Dropped screws must be kept off the rails and belt of a 585 mm long table axis, 114 mm wide. The lid for it can be held only at its two ends, by upright plates with M3 screws, because the moving carriage reaches out along both sides. Measured from the carriage's underside, the carriage top is at 6.5 mm and extends 47.5 mm either side of centre; its arms pass outward below -3.5 mm and rise again from 59 mm out. The fixture above passes at 23 mm. Someone may lean on the middle with 100 N, and the lid must not touch the carriage. The yearly need is 600.

With no support along the sides, the lid is a beam 585 mm long, and stiffness settles its section. A constant section of this length suits an extrusion, which also supplies the end threads as open screw ports.

A plain thin sheet would sag onto the carriage. So the 1.8 mm top runs into a solid bar along each edge, 8.3 mm wide and 12 mm high, which fits between the carriage and its rising arms. Together they have a second moment of about 4,800 mm⁴. A hand's 100 N at mid-length bends the bars by 100 x 585³ / (48 x 69,000 x 4,800) = 1.3 mm, and the top dents a little more. The gap over the carriage is 2.2 mm. At about 150 N it is used up, which I accept for a cover.

The bars end 2 mm above the carriage's arms. The four port ends are tapped M3, 8 mm deep.

CAD program (OpenSCAD, mm):

```openscad
// Y cover.

$fn = 96;

PORT = 2.5;  // screw ports of the profile, at the taps' core size
PORT_SLIT = 70;  // the angle over which they are open
BASE_L = 586;
DECK_GAP = 0.3;
Y_W = 57;
Y_TOP = 10.5;
Y_SKIRT = -1.5;
Y_COVER_PORT = [52, 5.5];
Y_ENDS = [DECK_GAP, BASE_L - DECK_GAP];
Y_COVER_T = 1.8;
Y_COVER_BAR = 48.7;  // the solid edge bars carry it: a hand's 150 N closes its 2 mm over the carriage
EDGE_R = 1.5;
TAP = 3;
TAP_DEPTH = 8;
eps = 0.01;

module both_sides() {
    children();
    mirror([1, 0, 0]) children();
}

// A profile's screw port, with its slit opening toward that angle.
module screw_port(at, m, toward) {
    reach = m + 2;
    translate(at) {
        circle(d = PORT);
        rotate(toward)
            polygon([
                [0, 0],
                reach * [cos(PORT_SLIT / 2), -sin(PORT_SLIT / 2)],
                reach * [cos(PORT_SLIT / 2), sin(PORT_SLIT / 2)]
            ]);
    }
}

module y_cover_section() {
    difference() {
        hull() {
            translate([-Y_W, Y_SKIRT])
                square([2 * Y_W, 1]);
            both_sides()
                translate([Y_W - EDGE_R, Y_TOP - EDGE_R])
                    circle(EDGE_R);
        }
        translate([-Y_COVER_BAR, Y_SKIRT - eps])
            square([2 * Y_COVER_BAR, Y_TOP - Y_COVER_T - Y_SKIRT + eps]);
        both_sides()
            screw_port(Y_COVER_PORT, TAP, 180);
    }
}

// The section's x runs along y, its y along z and the extrusion along x.
rotate([90, 0, 90])
    difference() {
        translate([0, 0, Y_ENDS[0]])
            linear_extrude(Y_ENDS[1] - Y_ENDS[0])
                y_cover_section();
        for (z = [Y_ENDS[0] - eps, Y_ENDS[1] - TAP_DEPTH])
            both_sides()
                translate([Y_COVER_PORT[0], Y_COVER_PORT[1], z])
                    cylinder(d = TAP, h = TAP_DEPTH + eps);
    }
```
